One a year. This holder fixes a hobby servo to the side of a sand-drawing carriage, shaft pointing outwards.
- Carriage side: flat, with four M3 threads, 40 mm apart along the travel and 36 upright. Their centre is 66 mm above the sand.
- Servo: body 40 x 20 mm, standing upright. Its ears' undersides are 27.7 mm from its bottom; screw holes 49.5 x 10 mm apart. The shaft lies 10 mm below the body's centre.
- Lead: leaves the lower end, 5 mm above the servo's bottom, through a 6 x 4 mm strain relief 3.5 mm long. It can't be unplugged from the servo.
- The servo's height must be adjustable by 4 mm each way, to set the groove's depth.
- Load: 10 N along the travel, 64 mm below the shaft and 54 mm out from the carriage side; 3.1 N m if the servo stalls.
- Damp sand and spray.

The lead is fixed to the servo, so a closed box would have to be threaded over it. This one is open on one side: servo and lead slide in together, and a channel at the lower end passes the strain relief. The channel's roof slopes, so it prints without support.

Blocks 9.7 mm thick at both ends carry the ears. Thread-forming screws bite into 2.3 mm pilot holes, 8.5 mm deep. The box is 32 mm high, which leaves 0.3 mm under the servo, so the ears seat first.

The base is 54 x 60 x 4 mm. It is wider than the 28 mm body, so a driver reaches the four M3 screws. Their slots give 4 mm of height each way. A stalled servo's torque alone puts 3,100 / (4 x 26.9) = 29 N on each screw.

It prints in PLA on its base, in one piece. At the lowest setting it still clears the sand by 32 mm.

The part in CadQuery (millimetres):

```python
"""Servo box. Holds the servo by its ears, and is open on its +x side, where servo and lead slide in. The slots in its base set the groove's depth.

x runs along the travel, y is up and z points out from the carriage side. The origin is the centre of the carriage's four threads, with the slots at mid-height.
"""

import cadquery as cq

CLEAR = {3: 3.4, 4: 4.5, 5: 5.5, 8: 8.2}  # clearance holes
PILOT = {2.2: 1.7, 2.9: 2.3}  # for thread-forming screws
CARRIAGE = 88
SERVO_L = 40
SERVO_W = 20
SERVO_EAR = 27.7
SERVO_HOLES = (10, 49.5)
BOX_W, BOX_H, BOX_R, BOX_BASE_W, BOX_BASE_T, BOX_WINDOW = 28, 60, 9, 54, 4, (10, 14)
BOX_SCREWS, DEPTH_TRAVEL, BOX_PLAY, BOX_PILOT = (40, 36), 4, 0.3, 8.5
SERVO_X = CARRIAGE / 2 + BOX_BASE_T + BOX_PLAY
SERVO_OUTLET, SERVO_BOOT, BOOT_PLAY = 5, (6, 3.5, 4), 0.5  # the lead leaves the servo's shaft end through a strain relief

height, side = SERVO_X - CARRIAGE / 2 + SERVO_EAR, BOX_W / 2
back, roof = -SERVO_BOOT[0] / 2 - BOOT_PLAY, BOX_BASE_T + BOX_PLAY + SERVO_OUTLET + SERVO_BOOT[2] / 2 + BOOT_PLAY

base = (
    cq.Workplane("XY")
    .rect(BOX_BASE_W, BOX_H)
    .extrude(BOX_BASE_T)
    .edges("|Z")
    .fillet(4)
    .faces(">Z")
    .workplane(origin=(0, 0, BOX_BASE_T))
    .rarray(*BOX_SCREWS, 2, 2)
    .slot2D(2 * DEPTH_TRAVEL + CLEAR[3], CLEAR[3], 90)
    .cutThruAll()
)
pocket = cq.Workplane("XY", origin=(-SERVO_W / 2 - BOX_PLAY, 0, BOX_BASE_T)).box(
    side + SERVO_W / 2 + BOX_PLAY, SERVO_L + 2 * BOX_PLAY, height, centered=(False, True, False)
)
# Way for the strain relief and the lead, under a roof that prints without support
way = (
    cq.Workplane("XZ")
    .polyline([(back, BOX_BASE_T), (side, BOX_BASE_T), (side, roof + side - back), (back, roof)])
    .close()
    .extrude(BOX_H / 2)
)
window = cq.Workplane("XY", origin=(-side, 0, BOX_BASE_T + 2)).box(side, *BOX_WINDOW, centered=(True, True, False))

result = (
    cq.Workplane("XY")
    .rect(BOX_W, BOX_H)
    .extrude(height)
    .edges("|Z")
    .fillet(BOX_R)
    .union(base)
    .cut(pocket)
    .cut(way)
    .cut(window)
    .faces(">Z")
    .workplane(origin=(0, 0, height))
    .rarray(*SERVO_HOLES, 2, 2)
    .hole(PILOT[2.9], BOX_PILOT)
)
```
